Background: a 3.5 kg cleaning robot drives on two wheels, over hard floor, carpet and floor that its own mop has wetted. This part gives each wheel its grip.

Requirements:
- Fits an ABS hub 18 mm wide and 30.4 mm in radius, with a rib round its middle 2 mm wide and 31.1 mm in radius.
- The axle stands 34 mm above the floor.
- Room about the axle: 35.5 mm in radius, 20 mm wide.
- Carries 17 N and passes on up to 0.6 N m.
- Pulls the robot over the edge of a 20 mm threshold.
- Rolls without thumping, and must not creep round or off the hub.
- 200,000 a year.

Grip on an edge needs lugs, while quiet rolling needs an unbroken track. Two staggered rows of 20 lugs give both. Each lug is about 6.4 mm long at the tread and the gaps are about 4.3 mm, so a lug of one row always covers a gap of the other and the wheel keeps its 34 mm radius.

The lugs stand 1.6 mm high on a 2 mm band. The tyre is TPE, moulded straight onto the hub. That saves stretching and gluing a separate ring, and the bond carries the torque easily: 600 / 30.4 = 20 N over some 3,400 mm². The hub's rib is buried in the band and holds it sideways.

The mould parts between the two rows, so each row draws off its own side with slight draft.

The model, in FreeCAD:

```python
"""Tyre."""

import math
import FreeCAD as App
import Part
from FreeCAD import Vector

DRAFT = 0.6
WHEEL_R = 34
WHEEL_WIDTH = 18
WHEEL_LUGS = 20

ORIGIN = Vector(0, 0, 0)
Z = Vector(0, 0, 1)


def polar(r, angle):
    return Vector(r * math.cos(math.radians(angle)), r * math.sin(math.radians(angle)), 0)


def inset(points, distance):
    """The corners of a counterclockwise outline with every side moved inward."""
    moved = []
    for i, point in enumerate(points):
        before = (point - points[i - 1]).normalize()
        after = (points[(i + 1) % len(points)] - point).normalize()
        n1, n2 = Vector(-before.y, before.x, 0), Vector(-after.y, after.x, 0)
        moved.append(point + (n1 + n2) * (distance / (1 + n1.dot(n2))))
    return moved


def spun(*points):
    """An outline of (radius, place along the axis) revolved about Z."""
    corners = [Vector(r, 0, z) for r, z in points]
    return Part.Face(Part.makePolygon(corners + corners[:1])).revolve(ORIGIN, Z, 360)


def hub_outside():
    half, r = WHEEL_WIDTH / 2, WHEEL_R - 3.6
    return spun((0, -half), (r - 0.1, -half), (r, -1), (r + 0.7, -1), (r + 0.7, 1), (r, 1), (r - 0.1, half), (0, half))


def lug_row():
    """One row of lugs from z = 0 up, narrowing toward the end, with a gap on +X."""
    points = []
    for k in range(WHEEL_LUGS):
        a = pitch / 2 + k * pitch
        root1, tip1 = polar(WHEEL_R - 1.6, a - 6.4), polar(WHEEL_R, a - 5.4)
        tip2, root2 = polar(WHEEL_R, a + 5.4), polar(WHEEL_R - 1.6, a + 6.4)
        # the flanks run on past the tips, which the cone then trims
        points += [root1, root1 + (tip1 - root1) * 1.5, root2 + (tip2 - root2) * 1.5, root2]
    taper = half * math.tan(math.radians(DRAFT))
    end = [point + Z * half for point in inset(points, taper)]
    star = Part.makeLoft([Part.makePolygon(points + points[:1]), Part.makePolygon(end + end[:1])], True, True)
    return star.common(Part.makeCone(WHEEL_R, WHEEL_R - taper, half))


half, pitch = WHEEL_WIDTH / 2, 360 / WHEEL_LUGS

# two staggered rows of lugs
row = lug_row()
upper = row.rotated(ORIGIN, Z, pitch / 2)
lower = row.mirror(ORIGIN, Z)
tyre = upper.fuse(lower).removeSplitter()

result = tyre.cut(hub_outside()).removeSplitter()
Part.show(result)
```
